A satellite antenna sits on top of each of two masts on a spraying drone. Design the piece between antenna and mast, 400 a year.

The mast is a 14.29 mm tube. The antenna is a flat-bottomed puck, 48 mm across and 10 mm high, with no screw holes and a flat of 44 mm underneath. A 2.5 mm lead leaves the middle of its base and goes down the tube, through a rubber bush that wants an 8 mm hole 4 mm long. Put the antenna's base within 10 mm of the tube's end, and let nothing stick out past the puck. A branch may push the antenna with 50 N sideways. It stands in rain and sun.

The puck has no screws, so it needs a broad flat to be glued to. I give it a disc 38 mm across, inside the puck's 44 mm flat, so the head stays hidden below it.

Under the disc a neck tapers from 21 to 17 mm. A 14.4 mm socket in it takes 9 mm of tube, with 0.06 mm of glue all round and a chamfer at the mouth. Above the socket an 8 mm hole, 5 mm long, holds the bush and keeps the lead off the tube's edge. The tube's end is thus 5 mm below the antenna.

The head is 14 mm high. A 50 N push halfway up the puck acts 19 mm above the socket's mouth and makes about 1 N m, which is little for a wall of 1.3 mm or more behind the chamfer.

Every face is round about one axis, so it is turned from 6061 bar in a single chucking, then anodised for the weather.

The part in CadQuery (millimetres):

```python
"""Mast head."""

import cadquery as cq

HEAD_H = 14
FOOT_BORE = 8

HEAD_SOCKET = 9

outside = [(8.5, 0), (10.5, HEAD_H - 3), (19, HEAD_H - 2), (19, HEAD_H)]
inside = [
    (FOOT_BORE / 2, HEAD_H),
    (FOOT_BORE / 2, HEAD_SOCKET),
    (7.2, HEAD_SOCKET),
    (7.2, 0.4),
    (7.6, 0),
]

head = (
    cq.Workplane("XZ")
    .polyline(outside + inside)
    .close()
    .revolve(360, (0, 0), (0, 1))
)

result = head
```
